- Closes the left side of a wafer polishing machine and edges its front and rear doorways.
- Datum: floor under the platen's axis; x left, y back, z up.
- Frame: flat at x 488.1, z 110 to 2,133. Body: y −420 to 930.
- Between z 1,020 and 1,695 the side is open forward of the column's front, y 520, which needs covering outward from x 304. Above, the hood's side starts at y −324.
- Two guard rings of radius 592 lie below z 1,243 and above z 1,666. A curved pane between them ends at x 253, y 519.
- Doors, 900 wide and centred, stand flush. The front door's hinge leaves occupy x 462 to 484.
- Flow meters: plate 170 × 210, centred at y 690, z 1,440; four M4 screws, 154 × 194 apart. Their hoses are serviced from here.
- Splashes of pH 11 slurry.
- 40 a year.

One sheet makes the whole side, so no joint runs across it. The blank, about 1,390 × 2,023 mm, fits a 1,500 × 3,000 sheet. DC01 of 1.9 mm is laser-cut, folded three times, welded to the frame and painted.

Two folds make the door jambs. They are 22 mm wide, which leaves 18 mm beside each door and covers most of the hinge leaves.

The third fold turns inward as the column's front. Its metal comes from the open throat, which would otherwise be scrap. Reliefs of 2 mm above and below free this fold from the rest of the side.

Between the guard rings the column's front has a tongue that reaches in to x 258, behind the end of the curved pane, to keep spray out. It stays 3 mm clear of each ring.

The meter opening is 138 × 178 mm. A hand can reach the hoses, and the plate still laps it by 16 mm all round. Exposed cut edges are broken by 0.3 mm for hands and paint.

The part in build123d (millimetres):

```python
"""Left skin. Here x runs to the right, against the brief's, so the part lies at negative x; y, z and the origin are the brief's."""

import math
from collections import Counter
from build123d import *

BREAK, COVERED_HOLE = 0.3, 7
HALF, FRONT, BACK = 490, -420, 930
UNDER, DECK, HOOD, TOP = 110, 1020, 1695, 2135
COLUMN = 520
CHEEK_Y, NOSE_X, NOSE_Y = -325, 280, -460  # the hood's angled corners
SKIN, JAMB, RELIEF = 1.9, 22, 2
INNER, EAVES = HALF - SKIN, TOP - SKIN
WEB_X = 304
KNEE = 2005
CLINCH_HOLE = 5.4
METER_Y = 690
METER_Z = 1440
METER_OPENING = (138, 178)
METER_SCREWS = [(x, y) for x in (-77, 77) for y in (-97, 97)]
RIM = 1243
TRACK_H = 22.2
ROOF_T = 6.35
TRACK_UNDER = HOOD - ROOF_T - TRACK_H
TONGUE_X, TONGUE_GAP = 258, 3  # the column's front reaches in to the fixed panes, between the tracks


def level(z):
    return Plane.XY.offset(z)


def across(y):
    """The plane of x and z at this y; it faces the front."""
    return Plane.XZ.offset(-y)


def circles(plane, points, d):
    with BuildSketch(plane) as sketch:
        with Locations(*points):
            Circle(d / 2)
    return sketch.sketch


def window(plane, u0, u1, v0, v1, radius=0):
    with BuildSketch(plane) as sketch:
        with Locations(((u0 + u1) / 2, (v0 + v1) / 2)):
            Rectangle(u1 - u0, v1 - v0)
        if radius:
            fillet(sketch.vertices(), radius)
    return sketch.sketch


def opening(plane, size, u=0, v=0):
    """The cut-out in the skin behind a screwed-on plate."""
    return window(plane, u - size[0] / 2, u + size[0] / 2, v - size[1] / 2, v + size[1] / 2, 5)


def outline(plane, points):
    """A closed outline through (u, v) or (u, v, corner radius)."""
    corners = [p[:2] for p in points]
    clockwise = sum(a[0] * b[1] - a[1] * b[0] for a, b in zip(corners, corners[1:] + corners[:1])) < 0
    with BuildSketch(plane) as sketch:
        Polygon(*(corners[::-1] if clockwise else corners), align=None)
        for u, v, radius in (p for p in points if len(p) == 3):
            fillet(sketch.vertices().sort_by_distance((u, v, 0))[0], radius)
    return sketch.sketch


def beside(points, gap):
    """The line that runs this far to the left of an open line."""
    normals = [Vector(a[1] - b[1], b[0] - a[0]).normalized() for a, b in zip(points, points[1:])]
    shifts = [(m + n) * (gap / (1 + m.dot(n))) for m, n in zip(normals[:1] + normals, normals + normals[-1:])]
    return [(u + s.X, v + s.Y) for (u, v), s in zip(points, shifts)]


def folded(plane, points, t=SKIN, radius=None):
    """Section of a sheet whose outside turns left through these corners, bent at a radius of one thickness if no other is given."""
    inner, radius = beside(points, t)[::-1], radius or t
    return outline(plane, [points[0], *((*p, radius + t) for p in points[1:-1]), points[-1], inner[0], *((*p, radius) for p in inner[1:-1]), inner[-1]])


def deburred(sheet, t, size, seams=()):
    """The sheet with the cut edges of both its sides broken, but for those that close a welded corner at these points. Size 0 leaves it as cut."""
    if not size:
        return sheet
    with BuildPart() as piece:
        add(sheet)
        sides = [face for face in piece.faces() if 2 * face.area > t * face.outer_wire().length]
        rims = [edge for face in sides for wire in face.wires() if wire.length > math.pi * COVERED_HOLE for edge in wire.edges()]
        chamfer([edge for edge, count in Counter(rims).items() if count == 1 and all(edge.distance_to(at) > size for at in seams)], size)
    return piece.part


CUT = Mode.SUBTRACT
HOOD_SIDE = [(NOSE_X, NOSE_Y), (HALF, CHEEK_Y), (HALF, BACK), (HALF - JAMB, BACK)]
NOSE_CORNER, CHEEK_CORNER = beside(HOOD_SIDE, SKIN)[:2]  # inside the skin
METER_SIDE = Plane((-HALF, METER_Y, METER_Z), (0, -1, 0), (-1, 0, 0))


def side_skin():
    """A whole side from one sheet: both jambs and the column's front are folded from it."""
    rear = HOOD_SIDE[2:]
    with BuildPart() as skin:
        extrude(folded(level(UNDER), [(HALF - JAMB, FRONT), (HALF, FRONT), *rear]), DECK - UNDER)
        extrude(folded(level(DECK), [(HALF, COLUMN + 3 * SKIN), *rear]), HOOD - DECK)
        extrude(folded(level(DECK + RELIEF), [(WEB_X, COLUMN), (HALF, COLUMN), *rear]), HOOD - DECK - 2 * RELIEF)
        extrude(window(across(COLUMN), TONGUE_X, WEB_X, RIM + TONGUE_GAP, TRACK_UNDER - TONGUE_GAP), -SKIN)
        extrude(folded(level(HOOD), [(HALF, CHEEK_CORNER[1]), *rear]), EAVES - HOOD)
    return skin.part


edge = BREAK

right = side_skin()
with BuildPart() as skin:
    mirror(right, Plane.YZ)
    extrude(opening(METER_SIDE, METER_OPENING), -SKIN, mode=CUT)
    extrude(circles(METER_SIDE, METER_SCREWS, CLINCH_HOLE), -SKIN, mode=CUT)

result = deburred(skin.part, SKIN, edge, seams=[(-INNER, CHEEK_CORNER[1], KNEE)])
```
